- Two of these hold the bar at the back of a bench chiller. People lift the unit's rear by the bar, and it also stops against the wall.
- Datum: x back from the unit's front face, z up from the bench, y sideways from the middle.
- Bar: 20 mm diameter, axis at x 388, z 219.5, with an M5 thread in each end. Its ends lie at y ±109.6.
- Case: the rear panel's side flanges, outer faces y ±109.6, run from x 333 to 359. They have holes for M5 at (x, z) (342, 197) and (342, 221), with room for nuts inside.
- Room: the cover's inner faces are at y ±111.5 as far back as x 360, so anything in front of that has 1.9 mm.
- Load: 525 N upward at the bar, half of four times the filled weight.
- Bare hands touch it; drips from hoses may wet it.
- 4,000 a year, two per unit.

Only 1.9 mm is free between case and cover, so the bracket is a flat plate of 1.5 mm and gets its strength from its height. Two M5 studs are pressed into it with their heads flush, since a screw head would not fit under the cover.

The plate is 40 mm high at the studs. There 525 N acts at 46 mm, a moment of 24,150 N·mm. Less the two 5 mm holes, the section modulus is 290 mm³, which gives 83 MPa. Stainless 304 yields at about 210. Towards the bar the moment falls, so the lower edge tapers up to a 10 mm radius that follows the bar's outline. One M5 screw through a 5.5 mm hole holds the bar.

A flat plate serves left and right alike; only the side from which the studs are pressed differs. It is laser-cut without any folding, then tumbled to take the burrs off edges that hands will touch. Stainless needs no coating to wear through.

The part in CadQuery (millimetres):

```python
"""Handle bracket, drawn lying flat: origin on the bar's axis, x back, y up (the brief's z), thickness along z."""

import math

import cadquery as cq

DEPTH = 360
SHEET = 1.5
REAR = DEPTH - 1
REAR_FLANGE = 26
BAR_X, BAR_Z, BAR_D, BRACKET_H = 388, 219.5, 20, 40
BRACKET_STUDS = [(342, 197), (342, 221)]


def nose(angle):
    """Point on the round nose, at an angle in degrees."""
    a = math.radians(angle)
    return r * math.cos(a), r * math.sin(a)


r, root, heel = BAR_D / 2, DEPTH - BAR_X, REAR - REAR_FLANGE - BAR_X
bracket = (
    cq.Workplane("XY")
    .moveTo(0, r)
    .threePointArc(nose(90 - 147 / 2), nose(90 - 147))
    .lineTo(root, r - BRACKET_H)
    .lineTo(heel, r - BRACKET_H)
    .lineTo(heel, r)
    .close()
    .extrude(SHEET)
    .faces(">Z")
    .workplane(origin=(0, 0, 0))
    .pushPoints([(0, 0)])
    .hole(5.5)
    .pushPoints([(x - BAR_X, z - BAR_Z) for x, z in BRACKET_STUDS])
    .hole(5)
)

result = bracket
```
